A prosthetic thumb ends in a titanium blade. It needs a soft tip that grips objects through a thin glove and looks like a thumb under it.

Origin in the middle of the collar's face, x along the blade, z to the grip side. The blade is 7 mm wide, 5 mm thick and 35 mm long. From x = 22 its back tapers to a nose of 1.4 mm radius. It has two round notches of 1.8 mm radius, 0.6 mm deep: one in the back at x = 19.8, one in the grip side at x = 30.8. The collar's face leans 24° from square to the blade, toward the tip on the grip side. A small gusset fills the corner there; its top is 4.2 mm from the origin, measured along the collar's face, and so stands 1.5 mm beyond the blade.

The thumb presses with 60 N about 32 mm along the blade. The tip must stay on in use, yet come off by hand for cleaning. The glove leaves room for 21 mm across and 44 mm along the blade. One per hand, 100 a year.

Silicone gives a soft, high-friction surface and survives cleaning. One simple mould with a core shaped like the blade is enough for 100 a year.

The cavity is the blade's shape made 0.2 mm smaller in width and thickness, so the pad grips it with 3 to 4 % of stretch. Two beads inside snap into the blade's notches; being soft, they let go when the pad is pulled hard along the blade. The open end is cut at 24°, so that it closes against the collar all round.

The outside is a smooth, nearly oval body up to 18.8 mm wide, with a 7 mm deep domed end 39 mm from the origin. Over the grip side there are 5 to 7 mm of silicone along most of the blade, and about 4 mm where the thumb presses, which lets the pad flatten on an object before the metal is felt. The end wall is 4 mm thick.

The glove sets the place of the domed end: the slanted cut carries the pad's back 4.7 mm behind the origin, which makes 43.7 mm along the blade where there is room for 44. An end at 40 mm would leave a wall of 5 mm, but make the pad 44.7 mm long, 0.7 mm too much for the glove.

The part in CadQuery (millimetres):

```python
"""Thumb pad."""

import math
import cadquery as cq

GUSSET = 4.2
STEM_ANGLE, STEM_W, STEM_T, STEM_LENGTH, STEM_TAPER, STEM_NOSE_R = 24, 7, 5, 35, 22, 1.4
BEADS_AT, BEAD_R, BEAD_DEPTH = (19.8, 30.8), 1.8, 0.6  # two beads in the pad snap into notches of the stem
THUMB_PAD_ROWS = [(-7, -8, 8, -10.5, 7, 2.3), (4, -9.4, 9.4, -10.5, 9, 2.3), (16, -9.4, 9.4, -8.5, 9.5, 2.2), (27, -8.4, 8.4, -6.5, 8, 2.2), (39, -7, 7, -5.5, 6.5, 2.1)]  # the slanted cut starts at -4.7, and the glove has room for 44 mm
PAD_DOME, PAD_STRETCH = 7, 0.2


def section(x, y0, y1, z0, z1, n, mid):
    """The outline across X at x, widest at height mid. n: 2 is an ellipse, 6 nearly square."""
    y, half, edges = (y0 + y1) / 2, (y1 - y0) / 2, []
    for high in (z1 - mid, z0 - mid):
        turns = [k * math.pi / 400 for k in range(401)]
        rise = [abs(math.sin(t)) ** (2 / n) if 0 < k < 400 else 0 for k, t in enumerate(turns)]
        fine = [(y + half * math.copysign(abs(math.cos(t)) ** (2 / n), math.cos(t)), mid + high * r) for t, r in zip(turns, rise)]
        run = [0]
        for a, b in zip(fine, fine[1:]):
            run.append(run[-1] + math.dist(a, b))
        spots = [(sum(r <= s for r in run) - 1, s) for s in [run[-1] * k / 12 for k in range(1, 12)]]
        points = [fine[0], *([a + (b - a) * (s - run[i]) / (run[i + 1] - run[i]) for a, b in zip(fine[i], fine[i + 1])] for i, s in spots), fine[-1]]
        ways = [cq.Vector(0, 0, math.copysign(run[-1] / 12, way * high)) for way in (1, -1)]
        edges.append(cq.Edge.makeSpline([cq.Vector(x, *p) for p in points], tangents=ways, parameters=list(range(13)), scale=False))
    return cq.Wire.assembleEdges(edges)


def domed(row, depth):
    """Rows that close an end over depth."""
    x, y0, y1, z0, z1, n, mid = row
    y = (y0 + y1) / 2
    return [(x + depth * (1 - math.sqrt(1 - f * f)), y + (y0 - y) * f, y + (y1 - y) * f, mid + (z0 - mid) * f, mid + (z1 - mid) * f, n, mid)
            for f in (0.12, 0.2, 0.3, 0.4, 0.5, 0.6, 0.7, 0.8, 0.87, 0.93, 0.97, 0.99, 1)]


def even(rows, count):
    """Rows at even steps, on curves that pass through the given ones and never overshoot them."""
    steps = [math.hypot(b[0] - a[0], max(abs(v - u) for u, v in zip(a[1:5], b[1:5]))) for a, b in zip(rows, rows[1:])]
    rates = [[(v - u) / h for u, v in zip(a, b)] for a, b, h in zip(rows, rows[1:], steps)]
    slopes = [rates[0], *([2 * p * q / (p + q) if p * q > 0 else 0 for p, q in zip(a, b)] for a, b in zip(rates, rates[1:])), rates[-1]]
    out = []
    for i in range(count):
        s, k = i * sum(steps) / (count - 1), 0
        while k < len(steps) - 1 and s > steps[k]:
            s, k = s - steps[k], k + 1
        t, h = s / steps[k], steps[k]
        out.append([(1 + 2 * t) * (1 - t) ** 2 * a + t * (1 - t) ** 2 * h * p + t * t * (3 - 2 * t) * b + t * t * (t - 1) * h * q
                    for a, b, p, q in zip(rows[k], rows[k + 1], slopes[k], slopes[k + 1])])
    return out


def skin(rows, end):
    """A smooth solid along X through rows (x, y0, y1, z0, z1, n). end: depth of the dome."""
    rows = [(*r, (r[3] + r[4]) / 2) for r in rows]
    rows = rows[:-1] + domed(rows[-1], -end)[::-1]
    return cq.Solid.makeLoft([section(*r) for r in even(rows, 26)])


def polar(r, degrees):
    return r * math.cos(math.radians(degrees)), r * math.sin(math.radians(degrees))


def stem(under=0):
    side = cq.Workplane(cq.Plane(origin=(0, 0, 0), xDir=(1, 0, 0), normal=(0, 1, 0)))
    half, width = (STEM_T - under) / 2, (STEM_W - under) / 2
    nose_x, nose_y, nose_r = STEM_LENGTH - STEM_NOSE_R, STEM_NOSE_R - STEM_T / 2, STEM_NOSE_R - under / 2
    dx, dy = polar(nose_r, 79)
    body = (
        side.moveTo(-STEM_T, -half)
        .lineTo(nose_x, -half)
        .threePointArc((nose_x + nose_r, nose_y), (nose_x + dx, nose_y + dy))
        .lineTo(STEM_TAPER, half)
        .lineTo(-STEM_T, half)
        .close()
        .extrude(width, both=True)
    )
    beads = (
        side.pushPoints([(at, way * (STEM_T / 2 + BEAD_R - BEAD_DEPTH)) for at, way in zip(BEADS_AT, (1, -1))])
        .circle(BEAD_R)
        .extrude(STEM_W, both=True)
    )
    # gusset at the collar
    gusset = (
        side.transformed(rotate=(0, 0, STEM_ANGLE))
        .center(0, -(GUSSET - under) / 2)
        .rect(2 * STEM_T, GUSSET - under)
        .extrude(width, both=True)
    )
    return body.cut(beads).union(gusset)


# everything behind the slanted face at the collar
cos, sin = polar(1, STEM_ANGLE)
behind = (
    cq.Workplane(cq.Plane(origin=(0, 0, 0), xDir=(0, 1, 0), normal=(-cos, 0, sin)))
    .rect(60, 60)
    .extrude(30)
)

result = (
    cq.Workplane(obj=skin(THUMB_PAD_ROWS, PAD_DOME))
    .cut(behind)
    .cut(stem(PAD_STRETCH))
)
```
